Below each rear motor of a spraying drone hangs a short lance with a spinning disc at its foot. I need the middle piece, which links the pivoting head to the motor barrel.

Measure down from the pivot. The head has a round socket, 27.1 mm at its bottom and a little wider at the mouth, running from 115 mm up to a stop at 85 mm. The barrel's socket is 27.2 mm in diameter, from 152 mm down to a stop at 182 mm. Both joints are bonded. A 5 mm motor lead passes down the middle.

The lance weighs about 0.6 kg in all, its disc is 291 mm below the pivot, and flight at full thrust with an empty tank can multiply its weight by 4.8. When stowed it lies nearly level. Chemicals run over it daily. Quantity: 8,000 a year.

Two sockets with stops set the outside at 27 mm and the length at 97 mm. That leaves 0.2 mm on the diameter for adhesive in the barrel and at least 0.1 mm in the head, with 30 mm of overlap at each end.

The load is light. Even with the whole 0.6 kg at the disc and multiplied by 4.8, 28 N at 176 mm from the head's mouth is 5.0 N m. A wall of 1.5 mm has a section modulus of 726 mm³, so the stress is 7 MPa. The wall is therefore there for rough handling more than for flight, and it leaves a 24 mm bore in which the 5 mm lead lies freely.

The piece is plain 6061-T6 tube, sawn square and tumbled, so that no sharp edge is left to cut the lead. Anodising resists the spray and gives the adhesive a sound surface. It has no holes, so nothing leaks in between the joints.

CAD program (build123d, mm):

```python
"""Lance tube."""

import functools
import math
from build123d import *

LANCE_TUBE, LANCE_TUBE_Z = (27, 1.5), (-85, -182)
CUT = Mode.SUBTRACT
MIDDLE = [(0, 0)]


def raised(sketch, a, b, at, axis, draft, edge, mode):
    """Extrudes a sketch, rounds the edges of its far end, and patterns it."""
    plane, way = {"x": (Plane.YZ, 1), "y": (Plane.XZ, -1), "z": (Plane.XY, 1)}[axis]
    toward = plane.z_dir * math.copysign(1, way * (b - a))
    face = plane.offset(way * a).location * sketch.face()
    solid = extrude(face, abs(b - a), toward, mode=Mode.PRIVATE).solid()
    if draft:
        solid = solid.draft([f for f in solid.faces() if abs(f.normal_at().dot(toward)) < 0.5], Plane(face.center(), z_dir=toward), draft)
    if edge:
        solid = solid.fillet(edge, solid.faces().sort_by(Axis((0, 0, 0), toward))[-1].edges())
    add([Pos(plane.x_dir * u + plane.y_dir * v) * solid for u, v in at], mode=mode)


def boss(d, a, b, at=MIDDLE, axis="z", draft=0, edge=0, mode=Mode.ADD):
    with BuildSketch(mode=Mode.PRIVATE) as sketch:
        Circle(d / 2)
    raised(sketch.sketch, a, b, at, axis, draft, edge, mode)


hole = functools.partial(boss, mode=CUT)


def pipe(d, wall, a, b, axis="z"):
    boss(d, a, b, axis=axis)
    hole(d - 2 * wall, a, b, axis=axis)


with BuildPart() as tube:
    pipe(*LANCE_TUBE, *LANCE_TUBE_Z)

result = tube.part
```
